- Covers the twelve screws round a joint seam of a robot arm and keeps dust and splashes off them.
- Seat: a groove 12.5 wide with its floor at 147 mm diameter. The surface beside it is 148 across. On two of the arm's three seams of this size the groove has only that one fixed flank: on its other side, 0.5 beyond its edge, is a housing 150 across that turns against the band's seat. The band must not rub on it.
- Screws: M5 countersunk, flush with the groove's floor.
- On its way to the groove it passes over parts up to 150 mm across.
- It carries no load but must stay put while the arm turns, and come off by hand for service.
- Grease from the joint may reach it.
- Quantity: 1500 a year.

With no load to carry, a plain elastic ring is enough. It is cut from NBR sleeve, which stands grease and needs no mould.

The free bore is 145.2 mm. On the 147 mm floor the band is stretched by 1.2 %, so it grips without glue. Passing over 150 mm takes 3.3 %, which a hand manages.

It is 12.3 wide, 0.2 less than the groove, so it lies flat between the flanks. Where a housing turns beside it, the band is pushed against the fixed flank, which leaves 0.7 to the housing. The wall is 2.4 thick. Fitted, it stands about 1.9 mm above the surface beside it, which gives fingers something to roll it off by.

The model, in CadQuery:

```python
"""Seam band 4."""

import cadquery as cq

SEAM_4 = dict(d=148, width=12.5)
BAND_GROOVE, BAND_PROUD, BAND_STRETCH = 0.5, 1, 1.8


def make_ring(inner, outer, width):
    return cq.Workplane("XY").circle(outer / 2).circle(inner / 2).extrude(width)


def band_sizes(seam):
    """Bore, outside and width of a band before it is stretched into its groove."""
    return seam["d"] - 2 * BAND_GROOVE - BAND_STRETCH, seam["d"] + 2 * BAND_PROUD, seam["width"] - 0.2


seam = SEAM_4

result = make_ring(*band_sizes(seam))
```
